On the turntable of a camera head, three short posts stand ready for lacing loose leads out of the way. Each post is an M2 × 12 cap screw standing upright. Design the foot that holds it.
- Turntable: flat, 3.8 mm thick at these places. An M2.5 × 10 sunk screw comes up through it from below.
- The post stands 5.5 mm beside that screw. The underside of its head is set between 12.3 and 14.5 above the turntable, and stays there.
- No load but a lacing thread's.
- Indoors; six a year.

Almost nothing pulls on this piece, so the two screws set its size. The screw from below reaches 10 − 3.8 = 6.2 mm into the foot. A block 6.5 high takes all of that thread and the tip stays inside.

The post's thread goes right through too, so one block serves every height. At 14.5 the M2 screw still has 4 mm of thread, and at 12.3 its tip ends 0.3 above the turntable. Thread locker holds the setting.

In plan the block is 12 × 6. That leaves 1.75 mm of metal beside the M2.5 thread and more than 3 between the two holes. One fixing screw is enough at this load.

For six a year I mill it from 6061 bar, tap both holes while it is still on its carrier, and face it to height.

The model, in CadQuery:

```python
"""Foot of a lacing post. It stands on the turntable at z = 0; the post's thread lies on +x, the fixing screw's on -x."""

import cadquery as cq

REST_L, REST_W, REST_H, REST_SCREW, REST_FOOT = 12, 6, 6.5, 2.5, -3

result = (
    cq.Workplane("XY")
    .box(REST_L, REST_W, REST_H, centered=(True, True, False))
    .faces(">Z")
    .workplane(origin=(0, 0, REST_H))
    .pushPoints([(REST_SCREW, 0)])
    .hole(2)
    .pushPoints([(REST_FOOT, 0)])
    .hole(2.5)
)
```
